This is the last-resort stop for a robot's turning axis. A horn on the turning part strikes a urethane sleeve, and your pin holds that sleeve.

Heights are from the top of the base's boss. The pin stands in a reamed Ø24 H7 socket, 70 deep, 220 from the turning axis. An M8 set screw enters the boss from outside, 40 below its top. The horn passes between 60 and 88 above it. The sleeve is bought: bore 20, outside 40, length 28, and it must face the horn over its full height.

The drive can press with 900 N m about the turning axis. The horn's force passes 208 from that axis, and the pin must stay straight under it. In a full-speed overrun of about 210 J it must bend and not break. It is then replaced from outside. We need 1,000 a year, plus spares.

The force is 900 / 0.208 = 4.3 kN. It acts 74 above the socket's mouth, in the middle of the sleeve, so the pin sees 320 N m there. At Ø23.9 that is 239 MPa, below the 345 MPa yield of S355 at this size. A Ø20 pin would reach 408 MPa and bend under the drive's own torque.

The steel stays soft on purpose: a hardened pin could snap in an overrun. It is turned from bar and blackened.

The pin is 158 long. Its lower 130 is Ø23.9, which slides into the socket by hand. Above, a Ø20.5 end, 28 long, stretches the sleeve by 0.5 so that it stays on, and the shoulder below carries it. A 15° lead-in, 2 long, starts the sleeve. The set screw bears on the plain shank.

CAD program (FreeCAD, mm):

```python
"""J1 stop pin. It stands on the z axis; the top of the base's boss is at z = 132 (DECK)."""

import math
import FreeCAD as App
import Part
from FreeCAD import Vector

EDGE = 0.3
DECK = 132
STOP_SOCKET = 24
STOP_DEPTH = 70
STOP_SLEEVE = (20, 40, 28)
HORN_Z = 192

start = DECK - STOP_DEPTH
end = HORN_Z + STOP_SLEEVE[2]
pin_r = (STOP_SOCKET - 0.1) / 2
end_r = (STOP_SLEEVE[0] + 0.5) / 2  # the sleeve is stretched over its end
lead = 2  # the length of a 15 degree lead-in

# (radius, z)
points = [
    (0, start),
    (pin_r - EDGE, start),
    (pin_r, start + EDGE),
    (pin_r, HORN_Z - EDGE),
    (pin_r - EDGE, HORN_Z),
    (end_r, HORN_Z),
    (end_r, end - lead),
    (end_r - lead * math.tan(math.radians(15)), end),
    (0, end),
    (0, start),
]
profile = Part.Face(Part.makePolygon([Vector(r, 0, z) for r, z in points]))

result = profile.revolve(Vector(0, 0, 0), Vector(0, 0, 1), 360)
Part.show(result)
```
